The plastic cover of a drone's body is held by four screws from the sides. Each needs something solid to screw into, standing on the body's lower plate. Crews take the cover off often.

Datum: top face of the plate, midway between two 3.4 mm holes that are 13 mm apart in a line parallel to the cover's side.
- M3 × 8 screws come up through the plate, which is 2 mm thick.
- The cover's M4 × 12 screw comes in level, square to the side, 7 mm above the plate and on the middle line.
- A metal bush 5.9 mm long sits under that screw's head. It must land on a flat face 6 mm outboard of the line of holes.
- Another plate lies 50 mm above.
- Load: mainly the tightening of the screw; outdoors
- 120 a year

A small block is enough: 20 × 12 × 14 mm, milled from 6061 and anodised. Aluminium takes a real M4 thread, which suits a screw that is undone often.

The cover's screw has 12 - 5.9 = 6.1 mm left beyond its bush. The M4 thread runs right through the 12 mm width, so the tap has a free exit and the screw can't bottom.

From below there are two blind M3 threads, 7.5 mm deep, and the plate screws reach 6 mm into them. They stand 6.5 mm either side of the M4 hole, which leaves 3 mm of metal between the threads. Two screws also keep the block from turning while the cover is tightened.

The outer face is flat and square to the M4 hole, 6 mm from the plate holes, so the bush seats fully. The upright corners have a 2 mm radius.

The model, in CadQuery:

```python
"""Shell bracket."""

from math import radians, tan
import cadquery as cq

PITCH = {2.5: 0.45, 3: 0.5, 4: 0.7, 5: 0.8, 6: 1.0}
M3_DEPTH = 7.5
ARM_Z = 630
SHELL_SCREW_Z = 612
DECK_H = 50
DECK_Z = ARM_Z - DECK_H / 2
BRACKET_L, BRACKET_W, BRACKET_H, BRACKET_SCREW = 20, 12, 14, 6.5


def tap_drill_depth(d, depth):
    return depth + 3 * PITCH[d]


def tap(d, depth):
    """A blind tapped hole, with the core hole and the drill's point beyond it."""
    core, deep = d - PITCH[d], tap_drill_depth(d, depth)
    tip = deep + core / 2 / tan(radians(59))
    return (
        cq.Workplane("XZ")
        .polyline([(0, 0), (d / 2, 0), (d / 2, depth), (core / 2, depth), (core / 2, deep), (0, tip)])
        .close()
        .revolve(360, (0, 0), (0, 1))
    )


part = (
    cq.Workplane("XY")
    .box(BRACKET_L, BRACKET_W, BRACKET_H, centered=(True, True, False))
    .edges("|Z")
    .fillet(2)
)
for s in (-1, 1):
    part = part.cut(tap(3, M3_DEPTH).translate((s * BRACKET_SCREW, 0, 0)))

shell_screw = (
    cq.Workplane("XZ", origin=(0, 0, SHELL_SCREW_Z - DECK_Z))
    .circle(4 / 2)
    .extrude(BRACKET_W / 2, both=True)
)

result = part.cut(shell_screw)
```
